Inside the closed head of a lifting leg, three thin leads must reach a socket without touching a running belt. Design the piece that keeps them apart. The lead screw's axis is the origin and the chamber's floor is z = 0. The chamber runs from x = -29 to 86 and y = -30 to 30 mm, with 10 mm corner radii, and is 64 mm deep.

The screw's pulley is 47 mm across; the motor's is 36 mm and stands at x = 62. Both end at z = 29.6, and the belt runs from z = 18.6 to 27.6. A 16 mm hexagon nut on the screw reaches z = 34.6. Two leads enter the floor at (35, -26.5), and the motor's rises near (62, -27.5). Screw heads at (50, -23.5) and (74, -23.5) reach z = 8. The socket's underside is at x = 46, z = 59. Six a year.

Leads below, belt in the middle, socket on top: the leads need a way past the belt and a place for their slack. A duct along the wall gives the first. It is 36 mm wide and 5 mm deep, so it takes both entries, and it starts at z = 13 to clear the screw heads. The chamber's own wall closes it, so the piece simply comes down over leads already laid.

The slack lies on a 2 mm tray at z = 32, 2.4 mm above the pulleys. A screen at x = 14 keeps it off the turning nut and reaches almost to the chamber's rim.

Two 9 mm posts carry the tray. They stand inside the belt's loop, nearly 4 mm from its teeth, and M4 screws pass through them into the floor.

Tray, duct, screen and posts would be several pieces in sheet metal. Printed in PA12 they are one, which insulates and needs no mould for six a year.

The part in build123d (millimetres):

```python
"""Lead guide. Keeps the leads off belt and pulleys: they rise in a duct along the head's wall, and their slack lies on a tray under the lid."""

from build123d import *

CLEAR = {2.5: 2.9, 3: 3.4, 4: 4.5, 5: 5.5, 6: 6.6, 8: 9}
HEAD_H = 96
HEAD_W = 72
HEAD_BACK = 35
HEAD_FRONT = 92
HEAD_WALL = 6
HEAD_FLOOR = 32
POCKET_CORNER = 10
TRAY_X, TRAY_LIFT, TRAY_T, TRAY_PLAY, TRAY_POSTS, TRAY_POST_D = 14, 32, 2, 0.5, ((32, 9), (32, -9)), 9
DUCT_X = 49
DUCT_L = 36
DUCT_W = 5
DUCT_WALL = 1.5
DUCT_LIFT = 13
UP, DOWN = (Align.CENTER, Align.CENTER, Align.MIN), (Align.CENTER, Align.CENTER, Align.MAX)


def hole(d, depth):
    Cylinder(d / 2, depth, align=DOWN, mode=Mode.SUBTRACT)


HEAD_L, HEAD_MID = HEAD_BACK + HEAD_FRONT, (HEAD_FRONT - HEAD_BACK) / 2

length, width = (size - 2 * (HEAD_WALL + TRAY_PLAY) for size in (HEAD_L, HEAD_W))
wall, from_side = HEAD_WALL - HEAD_W / 2, (Align.CENTER, Align.MIN, Align.MIN)
with BuildPart() as part:
    with BuildSketch(Plane.XY.offset(TRAY_LIFT)):
        with Locations((HEAD_MID, 0)):
            RectangleRounded(length, width, POCKET_CORNER - TRAY_PLAY)
        split(bisect_by=Plane.YZ.offset(TRAY_X))
    extrude(amount=TRAY_T)
    with Locations((TRAY_X + TRAY_T / 2, 0, TRAY_LIFT)):  # screen toward the lead screw
        Box(TRAY_T, width, HEAD_H - HEAD_FLOOR - TRAY_LIFT - TRAY_PLAY, align=UP)
    with Locations((DUCT_X, wall + TRAY_PLAY, DUCT_LIFT)):
        Box(DUCT_L + 2 * DUCT_WALL, DUCT_W + DUCT_WALL - TRAY_PLAY, TRAY_LIFT - DUCT_LIFT, align=from_side)
    with Locations((DUCT_X, wall)):
        Box(DUCT_L, DUCT_W, HEAD_H, align=from_side, mode=Mode.SUBTRACT)
    with Locations(*[(x, y, TRAY_LIFT + TRAY_T) for x, y in TRAY_POSTS]):
        Cylinder(TRAY_POST_D / 2, TRAY_LIFT + TRAY_T, align=DOWN)
        hole(CLEAR[4], TRAY_LIFT + TRAY_T)

result = part.part
```
